Four equal gear stages slow a microscope's fine-focus knob, and this wheel is the end of the last one. It drives the hollow pinion shaft. Measure outward from a plane 0.1 mm beyond the end of the shaft's fixed sleeve; the wheel runs against that end.

The shaft is 10.46 mm in diameter and ends at 7.5 mm. It has a flat 4.9 mm from its axis, 3 mm long and centred at 3.4 mm. The wheel must come off again, and a key reaches in radially at 3.4 mm.

The driving pinion has 14 teeth, module 0.4, 20°, with a profile shift of +0.3. Its axis is 13.2 mm away, its teeth start at 5.0 mm, and the stage must give 52:14. The surrounding carrier is bored 19.5 mm up to 4.8 mm, then 22 mm up to a plate at 7.7 mm.

If someone turns on at a stop, the wheel carries 0.5 N m. We need 400 a year.

Strength decides the material here. At 0.5 N m the teeth carry 48 N (500 / 10.4), or about 160 MPa (48 / (2.5 × 0.4 × 0.3)). Acetal would fail far below that, so the wheel is turned and hobbed in brass.

It has 52 teeth, 2.5 mm wide. Their profile shift of -0.3 balances the pinion's +0.3 and keeps the centres at 13.2 mm. The tips measure 21.4 mm and clear the carrier by 0.3 mm.

Teeth of that width leave no place for a screw, so a hub 18 mm across and 5 mm long sits beside them. Its M3 hole is at 3.4 mm, over the shaft's flat and just short of the teeth. A 4 mm long screw then ends 0.1 mm below the hub's surface and can't catch the carrier. With the screw on the flat, the wheel can be removed again.

The hub's plain end face runs against the sleeve and, with the pinion at the other end, locates the shaft lengthwise.

The model, in CadQuery:

```python
"""Output wheel."""

import math
import cadquery as cq


def polar(r, angle):
    return r * math.cos(math.radians(angle)), r * math.sin(math.radians(angle))


SHAFT_D = 10.5
GEAR_M = 0.4
LARGE_Z = 52
SHIFT = 0.3
BACKLASH = 0.04
LARGE_W = 2.5
HUB_AT = 67.4
WHEEL_AT = 72.4
WHEEL_HUB_L = WHEEL_AT - HUB_AT
WHEEL_HUB = 18
HUB_SET = 3.4


def gear(plane, m, z, shift=0, start=0):
    """Involute teeth, 20 degrees, one of them centred on the angle start."""
    pressure, pitch = math.radians(20), m * z / 2
    base, root, tip = pitch * math.cos(pressure), pitch - m * (1.25 - shift), pitch + m * (1 + shift)

    def involute(r):
        a = math.acos(min(base / r, 1))
        return math.tan(a) - a

    def half(r):
        thickness = m * (math.pi / 2 + 2 * shift * math.tan(pressure)) - BACKLASH
        return math.degrees(thickness / (2 * pitch) + involute(pitch) - involute(r))

    middle = (root + tip) / 2
    outline = plane.moveTo(*polar(root, start - half(root)))
    for k in range(z):
        a = start + 360 * k / z
        if k > 0:
            outline = outline.lineTo(*polar(root, a - half(root)))
        outline = (
            outline
            .threePointArc(polar(middle, a - half(middle)), polar(tip, a - half(tip)))
            .lineTo(*polar(tip, a + half(tip)))
            .threePointArc(polar(middle, a + half(middle)), polar(root, a + half(root)))
        )
    return outline.close()


def spur(m, z, shift, width, bore, start=0, at=0):
    plane = cq.Workplane("XY", origin=(0, 0, at))
    return gear(plane, m, z, shift, start).moveTo(0, 0).circle(bore / 2).extrude(width)


hub = cq.Workplane("XY").circle(WHEEL_HUB / 2).circle(SHAFT_D / 2).extrude(WHEEL_HUB_L)
teeth = spur(GEAR_M, LARGE_Z, -SHIFT, LARGE_W, SHAFT_D, 180 / LARGE_Z, at=WHEEL_HUB_L)
set_screw = cq.Workplane("XZ", origin=(0, 0, HUB_SET)).circle(1.5).extrude(9.5)

result = hub.union(teeth, clean=False).cut(set_screw, clean=False)
```
